Two battery packs lie side by side on top of a spraying drone's plastic tank. They need a seat from which they can be changed by hand in the field. The datum is the middle of four fixing points on the tank.

- The fixing points are M5 inserts at 58 mm to each side and 68 mm fore and aft along the packs. Their spacing may vary by 2.3 mm across the diagonal.
- Each pack is 76 mm wide, 190 mm long and 63 mm high, and weighs 2.15 kg. Foam 4.5 mm thick lies under them, in two strips that leave the middle 28 mm of the seat free and have 16 mm holes at the fixing points.
- They go in and out lengthwise, from one end only, with their leads at that end. A 25 mm strap is available.
- A plate lies 85 mm above the inserts, and clamps stand 108 mm to each side.
- The packs press with 42 N at rest and up to 133 N at full thrust, when the tank is empty.
- Spilt pesticide must drain.

We build 200 a year.

At 200 a year a tray folded from sheet needs no special tool. I use 5052-H32, which bends well, 1.52 mm thick with 3 mm outside bend radii.

The side lips are 16 mm high and 159 mm apart inside, which leaves 3.5 mm on each side of the two packs. At the open end they flare out by 25 degrees to guide a pack in. The flares stay about 19 mm inside the clamps. A stop at the far end, 120 mm wide and 40 mm high, ends the stroke. Two 49 mm ears near the open end have 4 x 26 mm slots for the strap, which pulls the packs against the stop.

The four screw holes are 7.5 mm. That gives 1.25 mm at each M5 screw and 2.5 mm across a diagonal, more than the inserts vary; flanged heads cover them. Six slots of 20 x 12 mm lighten the floor and drain it. The first tray should be proof-loaded.

The part in FreeCAD (millimetres):

```python
"""Battery tray."""

import math
import FreeCAD as App
import Part
from FreeCAD import Vector

TRAY_HOLE = 7.5
TRAY_T = 1.52
TRAY_L = 180
TRAY_PLAY = 3.5
TRAY_LIP = 16
TRAY_SCREW = (58, 68)
TRAY_SLOT = (20, 12)
TRAY_SLOT_PITCH = 24
FLARE_L, FLARE_ANGLE, FLARE_FROM, STOP_W, STOP_H = 18, 25, 4, 120, 40
EAR_L, EAR_H, EAR_SLOT, STRAP_H = 30, 49, (4, 26), 31
PACK = (76, 190, 63)
TRAY_HALF, TRAY_END, LIP_FROM = PACK[0] + TRAY_PLAY + TRAY_T, TRAY_L / 2 + TRAY_T, FLARE_L - TRAY_L / 2
FLOOR_HALF, FLOOR_END, FLARE_AT = TRAY_HALF - 2 * TRAY_T, TRAY_END - 2 * TRAY_T, LIP_FROM - 3
EAR_Y = LIP_FROM + EAR_L / 2


def line(a, b):
    return Part.LineSegment(a, b).toShape()


def arc(a, b, c):
    return Part.Arc(a, b, c).toShape()


def tray_section(right, height):
    """The tray's sheet in XZ, from the middle to right, where it is bent up."""
    bend = Vector(right - 2 * TRAY_T, 0, 2 * TRAY_T)
    diagonal = Vector(math.sqrt(0.5), 0, -math.sqrt(0.5))
    a, b = Vector(0, 0, 0), Vector(bend.x, 0, 0)
    c, d = Vector(right, 0, bend.z), Vector(right, 0, height)
    e, f = Vector(right - TRAY_T, 0, height), Vector(right - TRAY_T, 0, bend.z)
    g, h = Vector(bend.x, 0, TRAY_T), Vector(0, 0, TRAY_T)
    return Part.Face(Part.Wire([
        line(a, b), arc(b, bend + diagonal * (2 * TRAY_T), c), line(c, d), line(d, e),
        line(e, f), arc(f, bend + diagonal * TRAY_T, g), line(g, h), line(h, a),
    ]))


def tray_flare():
    turn, inside = math.radians(FLARE_ANGLE), TRAY_HALF - TRAY_T
    center = Vector(inside + 2 * TRAY_T, FLARE_AT + 2 * TRAY_T * math.tan(turn / 2), FLARE_FROM)

    def on_bend(radius, angle):
        return center - Vector(math.cos(angle), math.sin(angle), 0) * radius

    a = Vector(inside, LIP_FROM, FLARE_FROM)
    b, c = on_bend(2 * TRAY_T, 0), on_bend(2 * TRAY_T, turn)
    d = Vector(inside + FLARE_L * math.sin(turn), FLARE_AT - FLARE_L * math.cos(turn), FLARE_FROM)
    e = d + Vector(math.cos(turn), math.sin(turn), 0) * TRAY_T
    f, g = on_bend(TRAY_T, turn), on_bend(TRAY_T, 0)
    h = Vector(TRAY_HALF, LIP_FROM, FLARE_FROM)
    return Part.Face(Part.Wire([
        line(a, b), arc(b, on_bend(2 * TRAY_T, turn / 2), c), line(c, d), line(d, e),
        line(e, f), arc(f, on_bend(TRAY_T, turn / 2), g), line(g, h), line(h, a),
    ]))


def slot(length, width, y):
    r, x = width / 2, (length - width) / 2
    a, b, c, d = Vector(-x, y - r, 0), Vector(x, y - r, 0), Vector(x, y + r, 0), Vector(-x, y + r, 0)
    return Part.Face(Part.Wire([
        line(a, b), arc(b, Vector(x + r, y, 0), c), line(c, d), arc(d, Vector(-x - r, y, 0), a),
    ]))


# One side, with its ear, lip and flare
side = tray_section(TRAY_HALF, EAR_H).translated(Vector(0, LIP_FROM, 0)).extrude(Vector(0, FLOOR_END - LIP_FROM, 0))
above_lip = Part.makeBox(TRAY_HALF, TRAY_L, EAR_H, Vector(0, LIP_FROM + EAR_L, TRAY_LIP))
strap = Part.makeBox(TRAY_HALF, *EAR_SLOT, Vector(0, EAR_Y - EAR_SLOT[0] / 2, STRAP_H - EAR_SLOT[1] / 2))
strap = strap.makeFillet(1, [e for e in strap.Edges if e.BoundBox.XLength > 1])
side = side.cut(above_lip).cut(strap)
side = side.fuse(tray_flare().extrude(Vector(0, 0, TRAY_LIP - FLARE_FROM)))
other_side = side.mirror(Vector(0, 0, 0), Vector(1, 0, 0))

# End stop and front of the floor
stop = tray_section(TRAY_END, STOP_H).rotated(Vector(0, 0, 0), Vector(0, 0, 1), 90)
stop = stop.translated(Vector(-STOP_W / 2, 0, 0)).extrude(Vector(STOP_W, 0, 0))
front = Part.makeBox(2 * FLOOR_HALF, FLARE_L, TRAY_T, Vector(-FLOOR_HALF, -TRAY_L / 2, 0))
tray = side.multiFuse([other_side, stop, front]).removeSplitter()

# Slots and screw holes in the floor
holes = [slot(*TRAY_SLOT, (i - 2.5) * TRAY_SLOT_PITCH).extrude(Vector(0, 0, TRAY_T)) for i in range(6)]
for x in (-TRAY_SCREW[0], TRAY_SCREW[0]):
    for y in (-TRAY_SCREW[1], TRAY_SCREW[1]):
        holes.append(Part.makeCylinder(TRAY_HOLE / 2, TRAY_T, Vector(x, y, 0)))

result = tray.cut(holes).removeSplitter()
Part.show(result)
```
